Both carts of a surgical robot need weight near the floor, and a base for their power units. One design serves both.

Datum: the plate's centre. It lies on the chassis, in one cart with a 10 mm plate between.
- The chassis has M10 threads at (−120, −60), (120, −60) and (0, −170).
- Backup supply, 9 kg: its case is 240 by 160 mm and 150 mm high. Its 2 mm foot flange takes four M5x12 screws on 264 by 120 mm.
- Ring transformer, 7 kg: 160 mm in diameter, held by one central M8x80 screw that clamps 65 mm above the base.
- In the tighter cart, 320 mm in x and 420 mm in y are free between frame and covers, and a shelf lies 188 mm above the chassis.
- At least 17 kg of ballast is wanted.
- The cart is pushed over door sills.
- Both carts together need 120 a year.

Weight in little height calls for solid steel, and S235 plate is the cheapest way to get it. The outline is laser cut, then the holes are drilled and tapped in a jig and the plate is powder coated.

It is 310 by 400 mm, just inside the free space, and 20 mm thick. That weighs 310 × 400 × 20 × 7.85e-6 = 19.5 kg. With the 150 mm supply on top, 18 mm is left under the shelf.

The thickness also holds the threads: the transformer's M8 screw reaches 15 mm into the plate. The transformer sits at y = −75 and the supply at y = 98, which leaves 13 mm between them and keeps all three 11 mm chassis holes open from above. So both units can be mounted on the bench, and the loaded plate bolted in as one.

The model, in CadQuery:

```python
"""Ballast plate."""

import cadquery as cq

CLEARANCE = {2.5: 2.9, 3: 3.4, 4: 4.5, 5: 5.5, 6: 6.6, 8: 9, 10: 11, 12: 13.5}
BALLAST = (310, 400, 20)
BALLAST_BOLTS = [(-120, -60), (120, -60), (0, -170)]
BACKUP = (240, 160, 150)
BACKUP_AT = 98
TRANSFORMER_AT = (0, -75)

result = (
    cq.Workplane("XY")
    .box(*BALLAST, centered=(True, True, False))
    .edges("|Z")
    .fillet(10)
    .faces(">Z")
    .workplane(origin=(0, 0, 0))
    .pushPoints(BALLAST_BOLTS)
    .hole(CLEARANCE[10])
    .pushPoints([TRANSFORMER_AT])
    .hole(8)
    .center(0, BACKUP_AT)
    .rarray(BACKUP[0] + 24, BACKUP[1] - 40, 2, 2)
    .hole(5)
)
```
